The mast of a lift truck hangs from a stub on each of its two rails. Measure outward from the rail's outer face.

- The rail's wall is 16 mm thick and has a locating hole, 16 mm across and over 6 deep. The rail's rear edge is 45 mm from that hole's centre, and nothing may stand past it.
- The support plate begins at 95 and is 30 thick. Its seat is 40 mm, closed by a cap.
- Shim rings, 40 × 50, fill about 3 mm between stub and plate.
- Worst load: 17 kN across the stub, in the middle of the plate.
- The mast is set once and hardly turns afterwards.
- Make 200 a year.

The rail's wall is thin for a 17 kN load standing 110 mm out, so the foot should be as broad as possible. The rear edge allows a radius of 45, and I make the foot 88 mm across and 40 long, bevelled at the wall for the weld. A 6 mm spigot in the rail's hole places it while it is welded.

Beyond the foot the stub is 60 mm thick. At that step the load's lever is 70 mm: 17 kN × 70 mm / 21.2 cm³ = 56 MPa. S355 carries that easily and welds to the rail without trouble.

A shoulder at 91.9 leaves 3.1 mm for the shims. From there a 39.8 mm journal runs through the plate and 3 mm past it. The part is round throughout, so it is turned in two chuckings. Since the journal hardly moves, it needs neither hardening nor a bush.

The part in CadQuery (millimetres):

```python
"""Trunnion. Its spigot stands in a jig-drilled hole of the rail while it is welded."""

import cadquery as cq

OUTER_Y = 345
STUB_SPIGOT = (16, 6)
TRUNNION_D = 40
STAND_Y = 440
STAND_T = 30
TRUNNION_SHIM = 3
SPIGOT_UNDER = 0.02  # a locating spigot's clearance, off the spigot


def turned(*profile):
    """Revolves a half section of (diameter, z) about Z."""
    return (
        cq.Workplane("XZ")
        .polyline([(d / 2, z) for d, z in profile])
        .close()
        .revolve(360, (0, 0, 0), (0, 1, 0))
    )


shoulder, end = STAND_Y - OUTER_Y - TRUNNION_SHIM - 0.1, STAND_Y + STAND_T - OUTER_Y + 3
spigot, deep = STUB_SPIGOT[0] - SPIGOT_UNDER, STUB_SPIGOT[1]

result = turned(
    (0, -deep), (spigot - 2, -deep), (spigot, 1 - deep), (spigot, 0),
    (84, 0), (88, 2), (88, 38), (84, 40), (60, 40), (60, shoulder - 1),
    (58, shoulder), (TRUNNION_D - 0.2, shoulder), (TRUNNION_D - 0.2, end - 1.5),
    (TRUNNION_D - 3, end), (0, end),
)
```
